A camera head turns round a fixed 25 mm spindle on two 6005 bearings (25 × 47 × 12 mm), and this part keeps their inner rings 19 mm apart. A ring nut clamps rings and part against the spindle's collar with about 5 kN; the inner rings are 32 mm across, and a second spacer with a 41 mm bore and the same length stands round it between the outer rings, turning with the head. It runs dry inside a sealed housing, and 40 are needed a year.

This is a plain sleeve in compression, so I turn it from 6061 tube. What matters is its length: 19 mm, with parallel ends, equal to the outer spacer's. Any difference between the two turns into preload or play in the bearings.

The bore is 25.1 mm, so it slides over the spindle and leaves the centring to the bearings. The outside is 31 mm. That stays within the 32 mm inner rings, so it can't rub on the bearings' seals, and leaves 5 mm to the turning spacer.

Edges are broken by 0.3 mm. That leaves flat ends from 25.7 to 30.4 mm, but the bearings' inner rings have rounded corners at the bore, up to 1 mm wide, and touch only from about 27 mm outward. The ends then bear on about 153 mm², so the nut's clamp presses with 5,000 / 153 = 33 MPa, which aluminium stands easily.

The model, in CadQuery:

```python
"""Inner spacer."""

import cadquery as cq

B6005 = (25, 47, 12)
HUB_H = 46
HUB_LIP = 3
PAN_SPACER = HUB_H - HUB_LIP - 2 * B6005[2]


def sleeve(bore, outside, length, edge=0.3):
    return (
        cq.Workplane("XY")
        .circle(outside / 2)
        .circle(bore / 2)
        .extrude(length)
        .faces("<Z or >Z")
        .edges()
        .chamfer(edge)
    )


def make_inner_spacer():
    return sleeve(B6005[0] + 0.1, 31, PAN_SPACER)


result = make_inner_spacer()
```
